Two of these plates form the sides of a vibration-isolated camera cage on a quadcopter's nose; either must fit either side, and 400 are needed a year. In side view, take y rearward from the frame's centre and z up from the lower deck's top face. M3 cross standoffs meet the plate at (-106, 8), (-91.2, 39.7), (-65, 6.1) and (-38, 25.5), and a 3 mm peg at (-38.4, 5.5). The decks, 2.5 mm below and 2 mm above, are 30 mm apart, and the upper one's front edge lies at y = -65. They hold silicone liners with 1.5 mm flanges for 8 mm tabs at y = -73 and -43 below and y = -56 above. A camera hub, 21 mm across with a flat 3 mm ahead of its axis, turns at (-90.9, 21.4) from 5 to 35 degrees nose-up, locked by an M2 screw 15 mm behind the axis, opposite the flat, which turns with it. A nose landing puts 125 N on the foremost standoff, at (-106, 8), shared by both plates.

Everything here lies in one plane, so the plate is routed from 3 mm phenolic laminate and works on both sides.

Two tabs below and one above run right through the decks. The plate's edges stop 1.2 mm short of each deck, which squeezes the 1.5 mm liner flanges by a fifth and keeps hard faces apart.

The hub's window is 21.3 mm across. Its front is formed by two flanks 30 degrees apart, which meet the hub's flat at either end of the tilt. A curved slot, 2.2 mm wide at 15 mm radius, lets the lock screw follow.

At least 9.4 mm of plate remains below the window to carry the nose. Half of the 125 N on a 3 mm screw in 3 mm of plate gives 7 MPa of bearing pressure.

The part in FreeCAD (millimetres):

```python
"""Camera plate. Lies flat: x is the frame's y, and y is the height over the floor, where the lower deck's top face lies at 8.5."""

from math import cos, hypot, radians, sin, sqrt, tan
import FreeCAD as App
import Part
from FreeCAD import Vector

ARM_T, DECK_T, TOP_T, CAGE_T = 5.5, 2.5, 2, 3
BAY_H = 22
BOTTOM_Z = 6  # over the floor
ARM_Z = BOTTOM_Z + DECK_T
MIDDLE_Z = ARM_Z + ARM_T
BAY_Z = MIDDLE_Z + DECK_T
TOP_Z = BAY_Z + BAY_H
M3_CLEAR = 3.2
M2_CLEAR = 2.2
SLIP = 0.3
BROW_Y = -65
LEAN = 25
NOSE_LOW, NOSE_PITCH = (-106, 16.5), 35
NOSE_HIGH = (NOSE_LOW[0] + NOSE_PITCH * sin(radians(LEAN)), NOSE_LOW[1] + NOSE_PITCH * cos(radians(LEAN)))
NOSE_R = 4
INNER_POST, UPPER_POST = (-65, 14.6), (-38, 34)
TAB_L, FOOT_TABS, HEAD_TAB, TAB_ROOT_R, TAB_TIP_R = 8, (-73, -43), -56, 1, 0.6  # soft mount: each tab runs right through its deck in a liner
LINER_T = 1.5
LINER_SQUEEZE = 0.3
CAGE_FOOT, CAGE_HEAD = ARM_Z + LINER_T - LINER_SQUEEZE, TOP_Z - LINER_T + LINER_SQUEEZE
CAGE_THROAT = [(-101, NOSE_LOW[1] - NOSE_R, 6), (-95, CAGE_FOOT, 6)]
CAGE_BACK = [(-34, CAGE_FOOT, 2), (-34, CAGE_HEAD, 2.5)]
CAGE_NAPE = [(BROW_Y - 1, CAGE_HEAD, 1.3), (BROW_Y - 1, 43, 4), (-80, NOSE_HIGH[1] + NOSE_R, 6)]
TILT_UP, TILT_DEEP = 18.5, 8  # up the nose from its lower standoff, and behind it
TILT_AT = (NOSE_LOW[0] + TILT_UP * sin(radians(LEAN)) + TILT_DEEP * cos(radians(LEAN)), NOSE_LOW[1] + TILT_UP * cos(radians(LEAN)) - TILT_DEEP * sin(radians(LEAN)))
TILT_LEAST = 5
TILT_MOST = 35
HUB_D = 21
HUB_FLAT = 3
HUB_CORNER = 1.5
LOCK_R = 15
HOLDER_REAR = -37
PEG_AT = (HOLDER_REAR - 1.4, 14)


def turned(x, y, angle):
    a = radians(angle)
    return Vector(x * cos(a) - y * sin(a), x * sin(a) + y * cos(a), 0)


def outline(corners):
    """A face through corners (x, y, radius)."""
    points = [Vector(x, y, 0) for x, y, radius in corners]
    bends = []
    for i, (x, y, radius) in enumerate(corners):
        point = points[i]
        back = (points[i - 1] - point).normalize()
        ahead = (points[(i + 1) % len(points)] - point).normalize()
        half = back.getAngle(ahead) / 2
        reach = radius / tan(half)
        middle = (back + ahead).normalize() * (radius / sin(half) - radius)
        bends.append((point + back * reach, point + middle, point + ahead * reach))
    edges = []
    for i, bend in enumerate(bends):
        edges.append(Part.LineSegment(bends[i - 1][2], bend[0]).toShape())
        edges.append(Part.Arc(*bend).toShape())
    return Part.Face(Part.Wire(edges))


CROSS_POSTS = [NOSE_LOW, NOSE_HIGH, INNER_POST]

def tab(start, end, root, tip):
    return [(start, root, TAB_ROOT_R), (start, tip, TAB_TIP_R), (end, tip, TAB_TIP_R), (end, root, TAB_ROOT_R)]

half_turn = tan(radians(45 - LEAN / 2))
nose = [(NOSE_HIGH[0] - NOSE_R * half_turn, NOSE_HIGH[1] + NOSE_R, NOSE_R), (NOSE_LOW[0] - NOSE_R / half_turn, NOSE_LOW[1] - NOSE_R, NOSE_R)]
feet = [corner for y in FOOT_TABS for corner in tab(y - TAB_L / 2, y + TAB_L / 2, CAGE_FOOT, BOTTOM_Z)]
head = tab(HEAD_TAB + TAB_L / 2, HEAD_TAB - TAB_L / 2, CAGE_HEAD, TOP_Z + TOP_T)
swing = (TILT_MOST - TILT_LEAST) / 2
up = Vector(0, 0, CAGE_T)
tilt_at = Vector(TILT_AT[0], TILT_AT[1], 0)

# for the mount's hub; the flanks of its front are the stops
window_r = (HUB_D + SLIP) / 2
flank = sqrt(window_r**2 - HUB_FLAT**2)
high = turned(-HUB_FLAT, flank, -TILT_LEAST)
low = turned(-HUB_FLAT, -flank, -TILT_MOST)
front = turned(-HUB_FLAT / cos(radians(swing)), 0, -TILT_LEAST - swing)
rear = turned(window_r, 0, -TILT_LEAST - swing)
window = Part.Face(Part.Wire([
    Part.Arc(low, rear, high).toShape(),
    Part.LineSegment(high, front).toShape(),
    Part.LineSegment(front, low).toShape(),
])).extrude(up)
window_corners = [e for e in window.Edges if hypot(e.CenterOfMass.x, e.CenterOfMass.y) > HUB_D / 2]
window = window.makeFillet(HUB_CORNER - SLIP, window_corners)

lock_inner, lock_outer = LOCK_R - M2_CLEAR / 2, LOCK_R + M2_CLEAR / 2
lock_way = Part.Face(Part.Wire([
    Part.Arc(turned(lock_outer, 0, -TILT_MOST), turned(lock_outer, 0, -TILT_LEAST - swing), turned(lock_outer, 0, -TILT_LEAST)).toShape(),
    Part.Arc(turned(lock_outer, 0, -TILT_LEAST), turned(LOCK_R, M2_CLEAR / 2, -TILT_LEAST), turned(lock_inner, 0, -TILT_LEAST)).toShape(),
    Part.Arc(turned(lock_inner, 0, -TILT_LEAST), turned(lock_inner, 0, -TILT_LEAST - swing), turned(lock_inner, 0, -TILT_MOST)).toShape(),
    Part.Arc(turned(lock_inner, 0, -TILT_MOST), turned(LOCK_R, -M2_CLEAR / 2, -TILT_MOST), turned(lock_outer, 0, -TILT_MOST)).toShape(),
])).extrude(up)

plate = outline(nose + CAGE_THROAT + feet + CAGE_BACK + head + CAGE_NAPE).extrude(up)
plate = plate.cut(window.translated(tilt_at))
plate = plate.cut(lock_way.translated(tilt_at))
for x, y in [*CROSS_POSTS, UPPER_POST, PEG_AT]:
    plate = plate.cut(Part.makeCylinder(M3_CLEAR / 2, CAGE_T, Vector(x, y, 0)))

result = plate
Part.show(result)
```
